For a 1.4 kg indoor robot car that steers by skidding its wheels round, design the tyre. It goes on a rim 26 mm wide overall, whose seat is 48.8 mm in diameter between two flanges 1.5 mm thick, 23 mm apart and 51.6 mm in diameter. The outside diameter must be 65 mm, which sets the car's height and speed, and the car's wall stands 18.5 mm inward from the wheel's middle plane. Each tyre carries 3.4 N, is dragged sideways with up to 2.7 N, and passes on up to 0.08 N m. It has to grip dry hard floors and go on by hand without glue. The yearly need is 8,000.

Grip on dry floors and a stretch over the flange by hand both ask for soft rubber; natural rubber gives both and is compression moulded. The bead bore is 47.6 mm, so it sits on the 48.8 mm seat with 2.5 % of stretch and must open by 8 % to pass the flange. The two beads bear outward on the flanges, 23 mm apart, which hold them against the sideways drag. Whether the stretch alone stops the tyre creeping at full torque, 3.3 N at the seat, is to be tested.

With 3.4 N to carry, a solid tyre would be wasted rubber. It is hollow and open toward the rim, with sides 2.4 mm thick and a crown of 1.5 mm under the tread. At 26 mm wide it clears the wall by 5.5 mm.

The tread has 32 pitches of six blocks, 1.2 mm high, staggered opposite ways on the two halves. Four mould segments draw outward to release them, and the tyre is stripped off its core.

The part in build123d (millimetres):

```python
"""Tyre."""

from build123d import *

WHEEL_D, WHEEL_W = 65, 26
RIM_FLANGE_R = 25.8
RIM_SEAT_R = 24.4
RIM_FLANGE_T = 1.5
TYRE_WALL, TYRE_SHOULDER, BEAD_W, BEAD_STRETCH = 2.7, 2.2, 2.2, 0.6
BLOCKS, TREAD_DEEP, BLOCK_L, BLOCK_CORNER, CARCASS_SHOULDER = 32, 1.2, 4.9, 0.6, 1.5
BLOCK_ROWS = [((0.7, 0.7), (3.1, 1.4)), ((4.5, 1.4), (6.9, 0.7)), ((8.3, 0.1), (12, -0.7))]  # each side of a block: how far from the middle, and its stagger along the tread


def tyre_room():
    """The inside of the tyre, from bead to bead, as (r, z) of one half."""
    side, bead = WHEEL_W / 2 - TYRE_WALL + 0.3, WHEEL_W / 2 - RIM_FLANGE_T
    return [(RIM_FLANGE_R + 0.1, WHEEL_W / 2 - 0.2), (RIM_FLANGE_R + 0.1, bead), (RIM_SEAT_R - BEAD_STRETCH, bead), (RIM_SEAT_R - BEAD_STRETCH, bead - BEAD_W),
            (RIM_FLANGE_R, bead - BEAD_W), (RIM_FLANGE_R + 1.5, side), (WHEEL_D / 2 - TYRE_WALL - 1, side), (WHEEL_D / 2 - TYRE_WALL, side - 1)]


def tyre_section(radius, shoulder):
    half = [(radius, WHEEL_W / 2), (RIM_FLANGE_R + 1.5, WHEEL_W / 2), *tyre_room()]
    with BuildSketch(Plane.XZ, mode=Mode.PRIVATE) as section:
        Polygon(*half, *[(r, -z) for r, z in reversed(half)], align=None)
        fillet(section.vertices().group_by(Axis.X)[-1], shoulder)
    return section.sketch


def tread_blocks():
    """One pitch of the tread: three blocks each side of the middle, staggered opposite ways."""
    with BuildPart(mode=Mode.PRIVATE) as blocks:
        with BuildSketch(Plane.YZ.offset(WHEEL_D / 2 - TYRE_SHOULDER)) as pitch:
            for (inner, inner_shift), (outer, outer_shift) in BLOCK_ROWS:
                for turn in (0, 180):
                    Polygon((inner_shift - BLOCK_L / 2, inner), (inner_shift + BLOCK_L / 2, inner), (outer_shift + BLOCK_L / 2, outer), (outer_shift - BLOCK_L / 2, outer), rotation=turn, align=None)
            fillet(pitch.vertices(), BLOCK_CORNER)
        extrude(amount=2 * TYRE_SHOULDER)
        revolve(tyre_section(WHEEL_D / 2, TYRE_SHOULDER), axis=Axis.Z, mode=Mode.INTERSECT)  # the crown
    return blocks.part


blocks = tread_blocks()
with BuildPart() as tyre:
    revolve(tyre_section(WHEEL_D / 2 - TREAD_DEEP, CARCASS_SHOULDER), axis=Axis.Z)
    with PolarLocations(0, BLOCKS, start_angle=180 / BLOCKS):
        add(blocks)

result = tyre.part
```
